A pneumatic lift stands between two conveyor rails and hangs from them on one plate, which you are to design. Origin: the cylinder's axis, at the rails' underside.
- Rails: 45 mm wide, middles at x ±145, T-slots below for M8 screws.
- Cylinder, below: 80 mm square, M6 screws at (±31, ±31), a 28 mm neck that centres it.
- Guide bushes, pressed in from above: 24 mm, at x ±90.
- Stop posts, M8, with 23 mm springs round them, at x ±55, seated 6 mm deep.
- A link plate on the edge at y -48: M6 at x -149, -119 and -89.
- A sensor bracket on the edge at y 25: M5 at x 73 and 107. Both rows lie 10 mm down.

It carries 375 N of lift and pallet. A pallet that hits the stops on one rail adds up to 75 N m of bending. Rods must run true in bushes and cylinder. 200 a year.

The rods bind unless bushes and cylinder stand parallel and in line, so everything upright belongs in one solid plate. I mill it from 20 mm 6061 aluminium, with the outline and all upright holes cut in one set-up.

The plate is 314 mm long. Feet 96 mm wide lie under the rails, with M8 holes at y ±22 that resist twisting. One foot runs on to x -80, because the link plate's three screws need its edge. The middle is 80 mm square like the cylinder. Between them the plate narrows to 40 mm to save weight, or 45 mm where the sensor bracket needs its edge at y 25.

The weakest place is beside a guide bore, with about 1,400 mm³ left: 75 N m gives 54 MPa, far below the alloy's yield. The springs sit in 24 mm pockets, 6 mm deep, which also centre them. The bush bores have a 0.5 mm lead-in for pressing.

The model, in build123d:

```python
"""Lift base. Bridges the two line rails from below; its top lies on z = 0"""

from build123d import *

TRACK = 320
RAIL_W = 45
RAIL_Y = (TRACK + 15 - RAIL_W) / 2
CHANNEL = 32  # between the link plate and a second one beyond it
LINK_Y, LINK_T = 72, 8
ROD_X = 90
BASE_T, BASE_HALF, BASE_FOOT, BASE_WAIST, BASE_MID, BASE_BOLT_Y = 20, 157, 120, 20, 40, 22
BASE_Y = LINK_Y - CHANNEL / 2 - LINK_T
BASE_LINK_X, BASE_LINK_FOOT, BASE_TAP = (-149, -119, -89), 80, 14
BUSH_D = 24
BARREL_BOLT = 31
GLAND_NECK = 28
POST_X = 55
SPRING_SEAT_D = 24
SPRING_SEAT = 6
BRACKET_SCREW = 17
BRACKET_Y = 25
CLEAR = {4: 4.5, 5: 5.5, 6: 6.6, 8: 9}
THREAD = {4: 0.7, 5: 0.8, 6: 1, 8: 1.25}
DOWN = (Align.CENTER, Align.CENTER, Align.MAX)
BOTH = (-1, 1)
FOUR = [(a, b) for a in BOTH for b in BOTH]


def half_section(points):
    """The half section (radius, z) of a round piece."""
    with BuildSketch(Plane.XZ) as section:
        Polygon(*points, align=None)
    return section.sketch


def rounded(points):
    """An outline through corners (x, y) or (x, y, radius)."""
    with BuildSketch() as outline:
        Polygon(*[p[:2] for p in points], align=None)
        for x, y, radius in [p for p in points if len(p) == 3]:
            fillet(outline.vertices().sort_by_distance((x, y, 0))[0], radius)
    return outline.sketch


def drilled(d, depth):
    """The room of a blind hole below z = 0, with the drill's point."""
    with BuildPart() as hole:
        revolve(half_section([(0, 0), (d / 2, 0), (d / 2, -depth), (0, -depth - 0.3 * d)]), Axis.Z)
    return hole.part


def tap_drill_depth(d, depth):
    return depth + 1.6 * THREAD[d]


def tapped(d, depth):
    """The room of a blind thread below z = 0, with its tap drill."""
    with BuildPart() as hole:
        add(drilled(d - THREAD[d], tap_drill_depth(d, depth)))
        Cylinder(d / 2, depth, align=DOWN)
    return hole.part


def facing(point, way):
    """A place whose z axis points along way."""
    return Plane(origin=point, z_dir=way).location


BASE_BOLTS = [(a * RAIL_Y, b * BASE_BOLT_Y) for a, b in FOUR]
BARREL_BOLTS = [(a * BARREL_BOLT, b * BARREL_BOLT) for a, b in FOUR]
GUIDE_RODS, POSTS = [(s * ROD_X, 0) for s in BOTH], [(s * POST_X, 0) for s in BOTH]
BRACKET_X = [ROD_X + s * BRACKET_SCREW for s in BOTH]
BRACKET_TAP = 9.5


def base_outline():
    """The foot that carries the link plate is longer than the others, and the waist is wider under the sensor bracket."""
    corners = []
    for a, b, foot, waist in ((1, 1, BASE_FOOT, BRACKET_Y), (-1, 1, BASE_FOOT, BASE_WAIST), (-1, -1, BASE_LINK_FOOT, BASE_WAIST), (1, -1, BASE_FOOT, BASE_WAIST)):
        quarter = [(BASE_HALF, BASE_Y, 3), (foot, BASE_Y, 3), (foot, waist, 6.5), (BASE_MID, waist, 6.5), (BASE_MID, BASE_MID, 6)]
        corners += [(a * x, b * y, r) for x, y, r in quarter[::a * b]]
    return rounded(corners)


with BuildPart() as base:
    extrude(base_outline(), -BASE_T)
    for places, d in (([(0, 0)], GLAND_NECK), (GUIDE_RODS, BUSH_D), (BASE_BOLTS, CLEAR[8]), (BARREL_BOLTS, 6)):
        with Locations(*places):
            Hole(d / 2)
    with Locations(*GUIDE_RODS):
        Cone(BUSH_D / 2, BUSH_D / 2 + 0.5, 0.5, align=DOWN, mode=Mode.SUBTRACT)
    with Locations(*POSTS):
        CounterBoreHole(4, SPRING_SEAT_D / 2, SPRING_SEAT)
    with Locations(*[facing((x, -BASE_Y, -BASE_T / 2), (0, -1, 0)) for x in BASE_LINK_X]):
        add(tapped(6, BASE_TAP), mode=Mode.SUBTRACT)
    with Locations(*[facing((x, BRACKET_Y, -BASE_T / 2), (0, 1, 0)) for x in BRACKET_X]):
        add(tapped(5, BRACKET_TAP), mode=Mode.SUBTRACT)

result = base.part
```
